Where a quadcopter's leg meets its skid, two of these parts close face to face round both tubes. The right and left legs use the same part.

With the datum where the two axes cross at right angles:
- the skid, 10 outside, runs through, and has a 3 mm cross hole at the datum;
- the leg, 16 outside, ends 12 above, and has a 3 mm cross hole at 19;
- both holes are square to the plane of the two tubes;
- foam sleeves, 19 across, start 22 either side of the datum and must reach the ground first.

A landing brings 41 N upward. A drifting landing brings 20 N sideways on the skid, 112 from the datum. The skid must end up centred and straight without being set by eye. The joint is put together by hand and can be opened again. 80,000 pieces a year, from a mould without slides.

Splitting the joint in the plane of the two tubes lets both tubes be laid in, and makes every surface draw straight out of the mould. Each half has one ear with a nut pocket and one without, so two identical PA6-GF30 mouldings make a pair.

The barrel is 13.5 across and 44 long, and stays 2.75 mm above the ground when the sleeves touch. The leg's collar is 19.5 across and holds 14 mm of tube. Both walls are about 1.8 thick. The faces stop 0.2 short of the middle, so the screws clamp the tubes and not each other.

The sideways load twists the joint with 2.24 N m. Across ears 25.6 apart that is 88 N, well under the 400 N or so of a tightened M2.5 screw. A third screw closes the neck, which is cored beside it. A 2.9 mm peg in each seat enters the tube's hole and sets its position.

CAD program (CadQuery, mm):

```python
"""Tee half. Origin on the skid's axis, the leg along +z; two of these face each other across x = 0."""

import math
import cadquery as cq

DRAFT, BLEND, LEAD_IN = 1, 1.2, 0.5
M25_CLEAR = 2.7
NUT_POCKET, NUT_SINK = 5.1, 1.8  # across flats and depth: a push fit for M2.5 lock nuts
CLAMP_GRIP = 0.04  # by which a seat is under its tube once the screws have drawn it tight
PEG_PLAY, PEG_LEAD_IN = 0.1, 0.3  # of moulded pegs in their holes
LEG_D = 16
TEE_BARREL_D, TEE_BARREL_L, TEE_SOCKET_D, TEE_H, TEE_NECK = 13.5, 44, 19.5, 26, (6.2, 8.5)
TEE_SEAT, TEE_GAP = 12, 0.4
TEE_PEG_HOLE, TEE_PEG_L, TEE_PEG_Z = 3, 1.6, 19  # pegs in both seats key the tee to the leg and centre the skid
EAR_Y, EAR_Z, EAR_D, EAR_T = 12.8, 20.5, 9, 4.4
NECK_SCREW_Z, NECK_SCREW_SEAT = 7.6, 6.3
TEE_CORING, TEE_CORING_AT, TEE_CORING_DEPTH = (3.4, 4.2), (4.6, 8.3), 4
SKID_D = 10
SIDES = (1, -1)

split_face = cq.Plane.named("YZ", (TEE_GAP / 2, 0, 0))

neck = (
    cq.Workplane("XY")
    .ellipse(*TEE_NECK)
    .workplane(offset=TEE_SEAT + 1)
    .circle(TEE_SOCKET_D / 2)
    .loft(ruled=True)
)
collar = cq.Workplane("XY", origin=(0, 0, TEE_SEAT + 1)).circle(TEE_SOCKET_D / 2).extrude(TEE_H - TEE_SEAT - 1)
tee = (
    cq.Workplane("XZ", origin=(0, TEE_BARREL_L / 2, 0))
    .circle(TEE_BARREL_D / 2)
    .extrude(TEE_BARREL_L)
    .union(neck)
    # The seam between barrel and neck
    .edges()
    .filter(lambda e: 1 < e.Center().z < TEE_BARREL_D / 2)
    .fillet(BLEND)
    .union(collar)
)

# Draft on the three mouths
tee = tee.intersect(
    cq.Workplane(split_face)
    .moveTo(0, (TEE_H - TEE_BARREL_D) / 2)
    .rect(TEE_BARREL_L, TEE_H + TEE_BARREL_D)
    .extrude(TEE_SOCKET_D, taper=DRAFT)
)

ears = (
    cq.Workplane(split_face)
    .moveTo(0, EAR_Z)
    .slot2D(2 * EAR_Y + EAR_D, EAR_D)
    .extrude(EAR_T - TEE_GAP / 2, taper=2 * DRAFT)
)
tee = (
    tee.union(ears)
    .edges("|Z")
    .filter(lambda e: math.isclose(e.Center().x, EAR_T, abs_tol=1e-5))
    .fillet(BLEND)
)

# Seats of the two tubes, as the screws draw them tight
tee = tee.cut(
    cq.Workplane("XZ", origin=(0, TEE_BARREL_L, 0)).circle((SKID_D - CLAMP_GRIP) / 2).extrude(2 * TEE_BARREL_L)
)
seat = (LEG_D - CLAMP_GRIP) / 2
tee = tee.cut(
    cq.Workplane("XZ")
    .polyline([(0, TEE_SEAT), (seat, TEE_SEAT), (seat, TEE_H - LEAD_IN), (seat + LEAD_IN, TEE_H), (0, TEE_H)])
    .close()
    .revolve(360, (0, 0, 0), (0, 1, 0))
)

# A peg in each seat enters the tube's cross hole
for diameter, z in ((SKID_D, 0), (LEG_D, TEE_PEG_Z)):
    tee = tee.union(
        cq.Workplane("YZ", origin=(diameter / 2 - TEE_PEG_L, 0, z))
        .circle((TEE_PEG_HOLE - PEG_PLAY) / 2)
        .extrude(TEE_PEG_L + LEAD_IN)
        .faces("<X")
        .edges()
        .chamfer(PEG_LEAD_IN)
    )

# The neck is cored beside its screw
coring = (
    cq.Sketch()
    .push([(s * TEE_CORING_AT[0], TEE_CORING_AT[1]) for s in SIDES])
    .rect(*TEE_CORING)
    .reset()
    .vertices()
    .fillet(1)
    .reset()
)
tee = tee.cut(cq.Workplane(split_face).placeSketch(coring).extrude(TEE_CORING_DEPTH, taper=2 * DRAFT))

# Screw holes; one ear and the neck trap a nut
tee = tee.cut(
    cq.Workplane("YZ")
    .pushPoints([(EAR_Y, EAR_Z), (-EAR_Y, EAR_Z), (0, NECK_SCREW_Z)])
    .circle(M25_CLEAR / 2)
    .extrude(TEE_SOCKET_D)
)
for x, y, z, turn in ((EAR_T - NUT_SINK, EAR_Y, EAR_Z, 30), (NECK_SCREW_SEAT, 0, NECK_SCREW_Z, 0)):
    tee = tee.cut(
        cq.Workplane("YZ", origin=(x, y, z))
        .transformed(rotate=(0, 0, turn))
        .polygon(6, NUT_POCKET / math.cos(math.radians(30)))
        .extrude(2 * NUT_SINK)
    )

result = tee
```
